In a hydraulic vise one piston pulls this wedge down 16.1 mm, and the wedge draws two jaws together. Datum: middle of its seat on the piston rod, X along the jaws, Z up.

- Rod: seat 22.6 diameter, pilot 13.96 × 1.8 high, M10 thread; closing pull 17.6 kN.
- Jaws: T slots leaning 40° from vertical, inward as they rise. Slot floors lie 34.02 from the datum and the ribs' outer faces 26.98, square to the slope; slots 25.5 wide, ribs 7 thick and 15.4 apart.
- Housing: two upright guide faces at X ±52, flat over a width of 24, from Z −38.5 to −9 with the wedge raised. They set the centre of grip, which may shift 0.01 mm each way. The room between them is 25.3 wide.
- Lowered, the floor is at Z −3.9 out to X 19, then −10.9 to X 43; beyond that there is room to −22.4.
- Raised, the ceiling is at Z 24.
- One jaw may meet the work first: 17 kN sideways.
- Grease arrives at the slot floors.

300 a year.

Centring is what decides this piece. Below each hook a leg reaches down to Z −20.5 and stays on its guide face through the whole stroke. The two legs are ground to the measured housing with 0.01 to 0.02 mm of play, so the centre shifts by 0.01 mm at most each way. An ordinary 0.04 mm fit would double that.

It is a 25 mm plate of 16MnCr5, milled, case-hardened and ground, with both hooks finished on an angle plate so that they match. The lips are 7 mm thick on a 12 mm neck, with 1.5 mm root radii where the pull bends them. The underside is arched between the legs to clear the housing floor.

A recess 2 mm deep takes the rod's pilot, and one M10 screw goes in from above, its head sunk 10 mm to stay under the ceiling. Grease grooves on the hooks' backs feed two holes through the lips to the jaws' ribs, and run on down the legs.

The part in CadQuery (millimetres):

```python
"""Wedge."""

from math import cos, hypot, radians, tan
import cadquery as cq

HOOK_ANGLE = 40  # from the piston's axis
SLOPE = tan(radians(HOOK_ANGLE))
EDGE = 0.5  # broken edges and lead-ins
ROOT_R = 0.5  # inside corners of hardened pieces
LEAD_ANGLE = 30
GUIDE_L = 104  # between the two ground ways that centre the wedge and take its side load
GREASE_GROOVE_DEPTH = 0.8
WAY_PLAY = 0.015  # 0.01 to 0.02: the legs are ground to the body's measured ways, since this fit sets the centre of the grip
WEDGE_L, WEDGE_T, WEDGE_H = GUIDE_L - WAY_PLAY, 25, 23.5
HOOK_BACK, HOOK_T, HOOK_NECK, HOOK_GROOVE = 34, 7, 12, 7.5
HOOK_FRONT = HOOK_BACK - HOOK_T
HOOK_ROOT_R, HOOK_CHAMFER, HOOK_END_Z = 1.5, 1, -8.5
HOOK_LEAD = 0.8  # blunts a hook's upper edge, where the jaw is threaded on
LEG_T, LEG_H, LEG_LEAD = 8, 20.5, 1.5  # each hook ends in a leg, which slides on its way over the whole stroke
ARCH_L, ARCH_H, ARCH_R = 44, 8, 5.5  # the underside between the legs
PILOT_D = 14
PILOT_SINK = 2
PILOT_LEAD = 0.4
WEDGE_HOLE, WEDGE_SINK_D, WEDGE_SINK = 10.5, 16.5, 10
LIP_HOLE_D, LIP_HOLE_Y, LIP_HOLE_Z = 2, 9.5, 17.5  # grease passes from a hook's back through both lips, where the ribs always bear
LEG_GROOVE_R, LEG_GROOVE_Z = 12.5, -13  # and runs down the leg


def slope_x(distance, z):
    """Where a face of the hook's slope lies at height z."""
    return distance / cos(radians(HOOK_ANGLE)) - z * SLOPE


def across_slope(distance, z):
    """A plane square to the slope through that point: its X runs across the vise, its Y toward the centre, its Z up the slope."""
    return cq.Plane(origin=(slope_x(distance, z), 0, z), xDir=(0, 1, 0), normal=(-SLOPE, 0, 1))


def wedge_outline(stock=0, seat_stock=0):
    """With stock, hook backs, legs and seat stand out by so much for grinding."""
    end, back, inner = WEDGE_L / 2 + stock, HOOK_BACK + stock, WEDGE_L / 2 - LEG_T
    arch = [(ARCH_L / 2, -seat_stock), (inner, -ARCH_H)]
    half = [*arch, (inner, -LEG_H), (end - LEG_LEAD * tan(radians(LEAD_ANGLE)), -LEG_H), (end, LEG_LEAD - LEG_H),
            (end, (slope_x(back, 0) - end) / SLOPE), (slope_x(back, WEDGE_H), WEDGE_H)]
    return (
        cq.Sketch()
        .polygon([*half, *[(-x, z) for x, z in reversed(half)], half[0]])
        .vertices()
        .filter(lambda v: any(hypot(abs(v.X) - x, v.Y - z) < 1e-6 for x, z in arch))
        .fillet(ARCH_R)
        .reset()
    )


def hook_grease_groove(back):
    """On a hook's back, X down the slope from the holes through the lips: a tee that runs out at the leg."""
    length = LIP_HOLE_Z + LEG_H
    return (
        cq.Workplane(back)
        .rect(LIP_HOLE_D, 2 * LIP_HOLE_Y)
        .extrude(-GREASE_GROOVE_DEPTH)
        .moveTo(length / 2, 0)
        .rect(length, LIP_HOLE_D)
        .extrude(-GREASE_GROOVE_DEPTH)
    )


def bore_edge(diameter, z):
    """Picks the circle of that diameter about the wedge's axis at height z."""
    return lambda e: (
        e.geomType() == "CIRCLE"
        and abs(e.radius() - diameter / 2) < 1e-3
        and hypot(e.Center().x, e.Center().y) < 1e-3
        and abs(e.Center().z - z) < 1e-3
    )


def cut_both_ends(part, tool):
    return part.cut(tool).cut(tool.rotate((0, 0, 0), (0, 0, 1), 180))


groove_y = (HOOK_NECK + WEDGE_T) / 2
grooves = (
    cq.Workplane(across_slope(HOOK_FRONT, HOOK_END_Z))
    .placeSketch(
        cq.Sketch()
        .push([(-groove_y, HOOK_GROOVE / 2), (groove_y, HOOK_GROOVE / 2)])
        .rect(WEDGE_T, HOOK_GROOVE)
        .reset()
        .vertices()
        .fillet(HOOK_ROOT_R)
        .reset()
    )
    .extrude(WEDGE_L)
)

back = cq.Plane(origin=(slope_x(HOOK_BACK, LIP_HOLE_Z), 0, LIP_HOLE_Z), xDir=(SLOPE, 0, -1), normal=(1, 0, SLOPE))
lip_holes = (
    cq.Workplane(back)
    .polarArray(LIP_HOLE_Y, 90, 360, 2)
    .circle(LIP_HOLE_D / 2)
    .extrude(-(HOOK_T + 1))
)
leg_groove = (
    cq.Workplane("XZ")
    .center(WEDGE_L / 2 - GREASE_GROOVE_DEPTH + LEG_GROOVE_R, 0)
    .slot2D(2 * (LEG_GROOVE_R - LEG_GROOVE_Z), 2 * LEG_GROOVE_R, 90)
    .extrude(LIP_HOLE_D / 2, both=True)
)
grease_ways = hook_grease_groove(back).union(lip_holes).union(leg_groove)

wedge = cq.Workplane("XZ").placeSketch(wedge_outline()).extrude(WEDGE_T / 2, both=True)
wedge = cut_both_ends(wedge, grooves)
wedge = (
    wedge.faces("|Y")
    .filter(lambda f: abs(f.Center().x) > ARCH_L / 2 and abs(f.Center().y) > HOOK_NECK / 2 + 1)
    .edges()
    .chamfer(HOOK_CHAMFER)
)
hook_leads = (
    cq.Workplane("XY", origin=(0, 0, WEDGE_H))
    .rarray(2 * slope_x(HOOK_FRONT, WEDGE_H), HOOK_NECK + 2 * HOOK_ROOT_R + WEDGE_T, 2, 2)
    .box(2 * HOOK_LEAD, WEDGE_T, 2 * HOOK_LEAD / SLOPE)
)
wedge = wedge.cut(hook_leads)
wedge = cut_both_ends(wedge, grease_ways)

wedge = wedge.cut(cq.Workplane("XY").circle(PILOT_D / 2).extrude(PILOT_SINK))
wedge = wedge.edges().filter(bore_edge(PILOT_D, PILOT_SINK)).fillet(ROOT_R)
wedge = wedge.edges().filter(bore_edge(PILOT_D, 0)).chamfer(PILOT_LEAD)

wedge = wedge.faces(">Z").workplane(origin=(0, 0, 0)).cboreHole(WEDGE_HOLE, WEDGE_SINK_D, WEDGE_SINK)
wedge = wedge.edges().filter(bore_edge(WEDGE_SINK_D, WEDGE_H - WEDGE_SINK)).fillet(ROOT_R)
wedge = wedge.edges().filter(bore_edge(WEDGE_HOLE, WEDGE_H - WEDGE_SINK)).chamfer(EDGE)  # clears the radius under the screw's head

result = wedge
```
